On each shoulder a toy robot carries a tyre, above a yellow cap. This part is the left cap and the tyre's support. The datum is the shoulder's axis at the torso's face, with the arm hanging.

- The arm has a 21 mm root disc, 4.2 mm long, then a ball of 9.6 mm radius 6 mm out. It tapers to an elbow of 8 mm radius, 18.4 mm out and 18.3 mm down.
- The arm is two halves, screwed together only at the elbow. A squeezed ring 5.3 mm out pushes them apart with 29 N. This part must hold them shut there.
- Tyre: 31 mm across, 11 mm wide, bore 4.1 mm. It is hollow behind, 27 mm across and 6.2 mm deep, round a hub 6.8 mm across. The hub's face lies 1.6 mm in front of the rear edge, and the bore goes 4.6 mm deep from there. The tyre is cemented on. The middle of its rear edge is 23.5 mm out, 3 mm back and 21.4 mm up. Its axis points forward and 28° outward.
- A child may pull the tyre with 90 N.
- The mould may have one slide.
- 200,000 a year, in a colour that can't rub off.

Two loads meet here: the tyre's 90 N and the ring that pries the arm open. A cap cemented across both halves answers the second. Three ribs under it, 7.6, 12.3 and 17 mm out, are cut to the arm's shape and form saddles for the cement. The root must stay clamped until that has set.

The tyre sits on a 4 mm peg at the end of a stalk 2.8 mm thick. A plain stalk would bend at its foot, so two gussets, 1.6 mm thick, run from the peg down to the cap, 1 mm behind the tyre where they are hidden, and a buttress joins stalk and cap. I estimate 40 MPa in the stalk at 90 N. That is close to what ABS bears, and has to be tested.

ABS takes both pigment and cement. The cap is faceted, with a 1.6 mm wall. The stalk's edges run along the tyre's axis and the saddles run upright, so two mould halves and one slide release it.

The model, in CadQuery:

```python
"""Left shoulder armour."""

import math
import cadquery as cq

THIN = 1.6
DRAFT = 0.7
GLUE = 0.04  # bond line under armour
ROOT_D = 21
ROOT_LONG = 4.2
HUB_D = 10
FACE_CONE = 2
FOREARM_DIP = 42
SHOULDER_BALL, SHOULDER_R, ELBOW, ELBOW_R = (6, 0, 0), 9.6, (18.4, 12, -13.8), 8
TYRE_AT = (23.5, -3, 21.4)
TYRE_YAW = 28
STALK_END, STALK_R, STALK_THICK, TYRE_PEG_D, TYRE_SEAT = (21.6, 21.9), 7.3, 3, 4, 1.6
STALK_FOOT = [(5.5, 12), (5.2, 2), (9.4, -4)]  # x and height, with the arm hanging
STALK_BACK, STALK_LEAN = (5, -11.3, 0), (0.08, -1, 0.14)  # a point of its back, and the way that faces
STALK_HEEL = [(5.2, -12.9, 3.2), (9.2, -12.4, -4.2), (14.4, -11.3, 3)]
GUSSET_PITCH, GUSSET_LONG, GUSSET_SLANT, GUSSET_GAP = 4.4, 19, 33, 1  # two ribs on the stalk's front, from peg to cap, that keep so far behind the tyre
SADDLES = [(7.6, 0), (12.3, -4), (17, -7)]  # x and lower end of the ribs under the cap, which are cemented to the arm and tie its halves
PAULDRON_FACETS = [((0.33, -0.92, 0.2), 12), ((0.7, -0.6, 0.38), 11.7), ((0.85, 0, 0.53), 11.4), ((0.1, -0.75, 0.65), 11.4), ((0.25, 0, 0.97), 12.4), ((0.1, 0.98, 0.15), 11.8), ((0.6, 0.66, 0.45), 11.6)]  # way and distance from the shoulder's ball
PAULDRON_ROUND = 3
PAULDRON_EDGE = [(2.5, 50), (4.6, -3.2), (13.6, -12.2), (32, -8.4)]  # its rim seen from behind
PAULDRON_RIM, PAULDRON_TAB = ((26, -2.3, -9.8), (-0.05, -0.36, 0.93)), [(6, -4), (7, -8.2), (9.4, -8.2), (10.8, -4)]  # a plane shortens its front


def sin(degrees):
    return math.sin(math.radians(degrees))


def cos(degrees):
    return math.cos(math.radians(degrees))


def tan(degrees):
    return math.tan(math.radians(degrees))


def block(x0, x1, y0, y1, z0, z1, draft=DRAFT):
    """A rectangle at z0, drawn to z1; it narrows by the draft on the way."""
    wide, high, less = abs(x1 - x0), abs(y1 - y0), abs(z1 - z0) * tan(draft)
    return (
        cq.Workplane("XY", origin=((x0 + x1) / 2, (y0 + y1) / 2, z0))
        .rect(wide, high)
        .workplane(offset=z1 - z0)
        .rect(wide - 2 * less, high - 2 * less)
        .loft(ruled=True)
    )


def beyond(origin, way):
    """All that lies on the far side of a plane."""
    return cq.Workplane(cq.Plane(origin, normal=way)).rect(400, 400).extrude(200)


def turned(profile, origin, along, seam_way):
    """A profile of (distance along the axis, radius), turned about that axis."""
    along = cq.Vector(along)
    plane = cq.Plane(origin, along, along.cross(cq.Vector(seam_way)))
    return cq.Workplane(plane).polyline(profile).close().revolve(360, (0, 0, 0), (1, 0, 0))


def coned(at, r, way):
    """How far along the shoulder's axis a face lies at radius r. Such faces are slightly coned, for draft."""
    return at + way * (r - HUB_D / 2) * tan(FACE_CONE)


ROOT_WALL = 1.9


def arm_body(less):
    """Root and upper arm, down to the elbow."""
    root, way = ROOT_D / 2 - less, cq.Vector(ELBOW) - cq.Vector(SHOULDER_BALL)
    face = 0.1 + (ROOT_WALL - 0.1) * less / THIN
    big, small, long = SHOULDER_R - less, ELBOW_R - less, way.Length
    lean = math.degrees(math.asin((big - small) / long))
    upper = (
        cq.Workplane(cq.Plane(SHOULDER_BALL, way, way.cross(cq.Vector(0.2, -0.3, 1))))
        .moveTo(-big, 0)
        .threePointArc(
            (big * cos(135 - lean / 2), big * sin(135 - lean / 2)),
            (big * cos(90 - lean), big * sin(90 - lean)),
        )
        .lineTo(long + small * cos(90 - lean), small * sin(90 - lean))
        .threePointArc(
            (long + small * cos(45 - lean / 2), small * sin(45 - lean / 2)),
            (long + small, 0),
        )
        .close()
        .revolve(360, (0, 0, 0), (1, 0, 0))
        .cut(beyond((face + 0.5, 0, 0), (-1, 0, 0)))
    )
    profile = [(coned(face, 0, 1), 0), (coned(face, root, 1), root), (ROOT_LONG, root), (ROOT_LONG + 1.2, root - 1.6), (ROOT_LONG + 1.2, 0)]
    return turned(profile, (0, 0, 0), (1, 0, 0), (0, -1, 1)).union(upper)


TYRE_WAY = cq.Vector(sin(TYRE_YAW), cos(TYRE_YAW), 0)


def faceted(facets, less):
    cap = block(-8, 40, -25, 25, -24, 20, 0)
    for way, far in facets:
        cap = cap.cut(beyond(cq.Vector(SHOULDER_BALL) + cq.Vector(way).normalized() * (far - less), way))
    return cap


def pauldron(less):
    """The cap over the shoulder, before its rim is cut. With less: the hollow under it."""
    skin = faceted(PAULDRON_FACETS, PAULDRON_ROUND).solids().shell(PAULDRON_ROUND - less)
    outside = max(skin.val().Shells(), key=lambda shell: shell.Area())
    return cq.Workplane(obj=cq.Solid.makeSolid(outside))


def under_pauldron():
    tab = (
        cq.Workplane("XZ")
        .polyline([*PAULDRON_TAB, (PAULDRON_TAB[-1][0], 32), (PAULDRON_TAB[0][0], 32)])
        .close()
        .extrude(-60)
    )
    below_edge = (
        cq.Workplane("XZ")
        .polyline([(-40, PAULDRON_EDGE[0][1]), (-40, -60), (70, -60), (70, PAULDRON_EDGE[-1][1]), *PAULDRON_EDGE[::-1]])
        .close()
        .extrude(60, both=True)
    )
    return block(-40, 70, -50, 60, -60, 30, 0).cut(beyond(*PAULDRON_RIM)).cut(tab).union(below_edge)


def stalk(thick):
    """A plate with a round end; its edges run along the tyre's axis."""

    def outline(forward):
        def at(x, z):
            y = STALK_BACK[1] - ((x - STALK_BACK[0]) * STALK_LEAN[0] + z * STALK_LEAN[2]) / STALK_LEAN[1]
            return cq.Vector(x, y, z) + TYRE_WAY * forward

        less = forward * tan(1)
        end = [at(STALK_END[0] + (STALK_R - less) * cos(a), STALK_END[1] + (STALK_R - less) * sin(a)) for a in (-45, 50, 145)]
        foot = [at(x - less, z) for x, z in STALK_FOOT]
        corners = [end[2], *foot, end[0]]
        sides = [cq.Edge.makeLine(a, b) for a, b in zip(corners, corners[1:])]
        return cq.Wire.assembleEdges([cq.Edge.makeThreePointArc(*end), *sides])

    return cq.Workplane(obj=cq.Solid.makeLoft([outline(0), outline(thick / cos(TYRE_YAW))], True))


def stalk_heel():
    """The three-cornered step at the stalk's foot."""
    heel = [cq.Vector(p) for p in STALK_HEEL]
    sunk = [p + TYRE_WAY * 2.4 + cq.Vector(spread) for p, spread in zip(heel, ((-0.1, 0, 1.3), (0, 0, -0.3), (0.9, 0, 1.3)))]
    return cq.Workplane(obj=cq.Solid.makeLoft([cq.Wire.makePolygon(heel, close=True), cq.Wire.makePolygon(sunk, close=True)], True))


def stalk_gussets():
    """Their edges lie parallel to the tyre, so that they grow from nothing at the peg to their full height at the cap."""
    down_stalk = cq.Location(cq.Plane(TYRE_AT, (0, 0, -1), TYRE_WAY)) * cq.Location((0, 0, 0), (0, 0, 1), GUSSET_SLANT)
    return [
        block(0, GUSSET_LONG, y - THIN / 2, y + THIN / 2, -GUSSET_GAP, -16, -0.55).val().moved(down_stalk)
        for y in (GUSSET_PITCH / 2, -GUSSET_PITCH / 2)
    ]


def make_right_shoulder_armour():
    """z up and y along the tyre's axis, with the arm hanging."""
    hollow = pauldron(THIN)
    for x, low in SADDLES:
        hollow = hollow.cut(block(x - THIN / 2, x + THIN / 2, -13, 13, low, 16, -DRAFT))

    peg = turned(
        [(-7, 0), (-7, 3.35), (TYRE_SEAT, 3.2), (TYRE_SEAT, TYRE_PEG_D / 2), (TYRE_SEAT + 3.9, TYRE_PEG_D / 2 - 0.04), (TYRE_SEAT + 4.2, TYRE_PEG_D / 2 - 0.3), (TYRE_SEAT + 4.2, 0)],
        TYRE_AT,
        TYRE_WAY,
        (0, 0, -1),
    )
    for gusset in stalk_gussets():
        peg = peg.union(cq.Workplane(obj=gusset))
    peg = peg.cut(beyond(cq.Vector(STALK_BACK) - cq.Vector(STALK_LEAN).normalized(), STALK_LEAN))

    # a buttress runs from the stalk to the cap's ridge
    front_facets = [(way, far) for way, far in PAULDRON_FACETS if cq.Vector(way).dot(TYRE_WAY) > 0]
    buttress = stalk(9).intersect(faceted(front_facets, 0.1))

    armour = (
        buttress
        .union(pauldron(0).add(stalk(STALK_THICK)).add(stalk_heel()).add(peg))
        .cut(under_pauldron())
        .cut(hollow)
        .cut(arm_body(-GLUE).rotate((0, 0, 0), (1, 0, 0), -FOREARM_DIP))
    )
    return armour.rotate((0, 0, 0), (0, 0, 1), TYRE_YAW)


piece = make_right_shoulder_armour()

result = piece.mirror("YZ")
```
